A small gripper needs a field for its type and pressure data.

- Place: a flat band on the anodised aluminium body, 9.9 mm wide and 29.5 mm long, sunk 0.3 mm below the surrounding face
- That face may be bolted flat against a bracket, so nothing may stand out of the band
- No load; handling, traces of oil and grease, -20 to 70 °C
- Applied by hand as the last step of assembly
- 5,000 a year

The field must disappear below the mounting face, so it is a film rather than a plate. Self-adhesive PET 0.1 mm thick leaves 0.2 mm to the bracket, and polyester stands the oil and the temperature.

It measures 5.2 x 14.8 mm. On a 9.9 mm band that leaves more than 2 mm on each side, so hand placing needs no jig and no edge climbs the band's flanks. The corners have a 0.3 mm radius, which makes them less likely to lift than sharp ones.

A steel-rule die cuts the outline from strip. The film is left blank, ready for printing.

The model, in CadQuery:

```python
"""Label."""

import cadquery as cq

LABEL_W = 5.2
LABEL_L = 14.8
LABEL_T = 0.1
LABEL_R = 0.3

result = (
    cq.Workplane("XY")
    .rect(LABEL_W, LABEL_L)
    .extrude(LABEL_T)
    .edges("|Z")
    .fillet(LABEL_R)
)
```
